A gripper's head must be joined to the two ball carriages that guide it. Heights are from the head's foot, x from the centre line.

Head
- Flat back, 44 mm wide and 65 mm high, with M5 threads at x = ±16, heights 17 and 50.
- Two 3 mm dowels at x = ±16, height 33.5, stand out 3 mm.

Carriages
- 20 mm wide, 28.9 mm long, centres at heights -18 and -50.
- Four M3 threads each, 3 mm deep, 15 mm across and 10 mm along.
- Their faces lie 5.5 mm behind the head's back.

A cylinder body lies level with the head's back below the foot, so nothing may stand out in front there. At 3 g the joint carries about 3 N m. Head and rail must stay parallel after a repair. Make 600 a year.

One flat plate can bridge both patterns. I mill it from 6061-T6, 6 mm thick and 126 mm long: 44 mm wide behind the head, 34 mm at the tail.

A groove 0.5 mm deep and 20.05 mm wide brings the plate to the 5.5 mm it needs. Its walls also line up the two carriages, which would otherwise only be placed by the slack of their screws.

The M3 heads must vanish because the cylinder lies against the face. Their seats are 3 mm deep, which leaves 2.5 mm of metal under each head.

The dowels place the head. One enters a round hole of 3.03 mm, the other a slot 4 mm long, so their spacing need not be exact. Four 5.5 mm holes take the M5 screws.

Bending stays below about 30 MPa, even across the screw seats. A 22 mm window in the upper part takes out some 6 g.

CAD program (build123d, mm):

```python
"""Carrier. Z = 0 faces the carriages, Y = 0 is level with the head's foot."""

from build123d import *

CLEARANCE = {3: 3.4, 4: 4.5, 5: 5.5, 8: 9}
COUNTERBORE = {3: (6.5, 3), 4: (8, 4.2)}  # diameter, depth
LEAD_IN, EDGE_CHAMFER = 0.3, 0.4
SLIP = 0.03  # the dowel's hole is reamed so much over
RUNNING = 0.05
REAM_STOCK, REAM_SHORT = 0.2, 0.5  # the drill under a reamer is so much smaller, and goes so much deeper
FRAME_W = 44
DOWEL_D = 3
DOWEL_SLOT_L = 4
BLOCK_W = 20
BLOCK_HOLES = (15, 10)
BLOCK_AT = (-50, -18)  # from the head's foot
BLOCK_SUNK, BLOCK_SEAT_END, BLOCK_SEAT_R = 0.5, 3, 6  # a groove in the carrier lines the carriages up
HEAD_L = 65
HEAD_R = 9
CARRIER_T, TAIL_W, TAIL_L, TAIL_R, WINDOW_D = 6, 34, 61, 2.5, 22
CARRIER_SCREWS, CARRIER_SCREWS_AT = (32, 33), 33.5
CARRIER_DOWEL_DEPTH = 3.5
WINDOW_AT = 46


def pair(span, y=0):
    return [(-span / 2, y), (span / 2, y)]


def grid(span_x, span_y, y=0):
    return pair(span_x, y - span_y / 2) + pair(span_x, y + span_y / 2)


CARRIER_HOLES = grid(*CARRIER_SCREWS, CARRIER_SCREWS_AT)
CARRIER_DOWELS = pair(CARRIER_SCREWS[0], CARRIER_SCREWS_AT)
BLOCK_SCREWS = [p for at in BLOCK_AT for p in grid(*BLOCK_HOLES, at)]
FROM_TOP = (Align.CENTER, Align.CENTER, Align.MAX)
FROM_EDGE = (Align.CENTER, Align.MIN)


def top(z):
    return Plane.XY.offset(z)


def chamfered_hole(d, depth=None):
    Hole(d / 2, depth)
    Cone(d / 2, d / 2 + LEAD_IN, LEAD_IN, align=FROM_TOP, mode=Mode.SUBTRACT)


def reamed_hole(d, depth):
    chamfered_hole(d, depth)
    Hole(round(d - REAM_STOCK, 1) / 2, depth + REAM_SHORT)


def screw_seat(size):
    CounterBoreHole(CLEARANCE[size] / 2, COUNTERBORE[size][0] / 2, COUNTERBORE[size][1])


def dowel_slot(at, z):
    with BuildSketch(top(z)) as slot, Locations(at):
        SlotOverall(DOWEL_SLOT_L, DOWEL_D + RUNNING)
    return slot.sketch


def carriage_seat():
    with BuildSketch() as seat:
        with Locations((0, BLOCK_SEAT_END)):
            RectangleRounded(BLOCK_W + RUNNING, TAIL_L + 2 * BLOCK_SEAT_R, BLOCK_SEAT_R, align=(Align.CENTER, Align.MAX))
    return seat.sketch


with BuildPart() as carrier:
    with BuildSketch() as outline:
        Rectangle(FRAME_W, HEAD_L, align=FROM_EDGE)
        Rectangle(TAIL_W, TAIL_L, align=(Align.CENTER, Align.MAX))
        fillet(outline.vertices().group_by(Axis.Y)[-1], HEAD_R)
        fillet(outline.vertices().filter_by(lambda v: abs(abs(v.X) - TAIL_W / 2) < 0.01), TAIL_R)
    extrude(amount=CARRIER_T)
    with Locations((0, WINDOW_AT)):
        Hole(WINDOW_D / 2)
    chamfer(carrier.edges().group_by(Axis.Z)[0], EDGE_CHAMFER)
    extrude(carriage_seat(), amount=BLOCK_SUNK, mode=Mode.SUBTRACT)
    with Locations(top(CARRIER_T)):
        with Locations(CARRIER_HOLES):
            Hole(CLEARANCE[5] / 2)
        with Locations(BLOCK_SCREWS):
            screw_seat(3)
        with Locations(CARRIER_DOWELS[0]):
            reamed_hole(DOWEL_D + SLIP, CARRIER_DOWEL_DEPTH)
    extrude(dowel_slot(CARRIER_DOWELS[1], CARRIER_T), amount=-CARRIER_DOWEL_DEPTH, mode=Mode.SUBTRACT)

result = carrier.part
```
